Please design the piece that holds one charging contact in the belly of a robot vacuum cleaner. Datum: the caster's upright axis, x outward, y along the robot, depth from the belly surface.

The contact is a nickel-plated brass top hat centred at x 35.25. Its face is 20 mm (x) by 17 mm (y) and stands 0.3 mm proud. Two flanges, 0.3 mm thick, run along its y ends out to y ±10.9, their outer faces 1.8 mm deep. They must be held down on the chassis, which also backs the face against the dock's sprung contacts.

The chassis has a recess 1.8 mm deep, reaching x 50 and y ±12.75. A pocket in its floor, 0.3 mm deeper, takes the flanges. At x 47.6, y 0 a well 4.5 mm across goes down to 7.5 mm, with a 2.4 mm hole through its floor from inside. The caster's socket, 43 mm across, must stay free.

Dust and damp mopped floors are normal. There are two per robot, left and right: 200,000 a year.

The contact's flanges need a frame over them, flush with the belly. A 1.8 mm plate fills the recess exactly. Its window of 20.3 x 17.6 mm lets the face through and leaves 2.1 mm of plate over each flange.

The inner edge is an arc of 21.6 mm radius, which follows the caster's socket. The outer end stops at x 49.75, 0.25 mm short of the recess.

A post 5.7 mm long reaches down the well and takes a thread-forming screw from inside, so no screw head shows beside the contact. Its pilot hole stops at the plate and leaves the face closed. With a single screw at the outer end, the inner end is only located by the recess. That is acceptable because the dock pushes the contact against the chassis, not against this plate.

The shape is symmetrical about y = 0, so the same piece turned half round serves the other side and one mould is enough. It is injection moulded in PC-ABS, gated at the outer end.

The model, in CadQuery:

```python
"""Pad carrier. The right one, about the caster's axis; turned half round it is the left one.

The belly surface is at z = 65, and depth runs toward lower z.
"""

import math
import cadquery as cq

DRAFT = 0.6
BELLY = 65
SOCKET_D = 43
PAD_X = 35.25
PAD = (20, 17)
CARRIER_X, CARRIER_W, CARRIER_Z, CARRIER_SCREW = 49.75, 25, 63.2, 47.6
ST22 = (2.2, 4.2, 1.83, 1.7, 2.4)


def turned(points, x=0, y=0):
    """Revolves a profile in r and z about an upright axis."""
    return cq.Workplane("XZ", origin=(x, y, 0)).polyline(points).close().revolve(360, (0, 0), (0, 1))


def post(x, y, d, root, tip):
    """A drafted boss or core pin, d across at its tip."""
    return turned([(0, root), (d / 2 + abs(tip - root) * math.tan(math.radians(DRAFT)), root), (d / 2, tip), (0, tip)], x, y)


def pilot(x, y, screw, mouth, end):
    """The cored hole for a thread-forming screw, with its lead-in."""
    lead, taper = mouth + math.copysign(0.3, end - mouth), abs(end - mouth) / 2 * math.tan(math.radians(DRAFT))
    return turned([(0, mouth), (screw[3] / 2 + 0.25, mouth), (screw[3] / 2 + taper, lead), (screw[3] / 2 - taper, end), (0, end)], x, y)


base = cq.Workplane("XY", origin=(0, 0, CARRIER_Z))
thickness = BELLY - CARRIER_Z

result = (
    base.center((15 + CARRIER_X) / 2, 0).rect(CARRIER_X - 15, CARRIER_W).extrude(thickness)
    .cut(base.circle(SOCKET_D / 2 + 0.1).extrude(thickness))
    .cut(base.center(PAD_X, 0).rect(PAD[0] + 0.3, PAD[1] + 0.6).extrude(thickness))
    .union(post(CARRIER_SCREW, 0, 4.1, CARRIER_Z, 57.5))
    .cut(pilot(CARRIER_SCREW, 0, ST22, 57.5, CARRIER_Z))
)
```
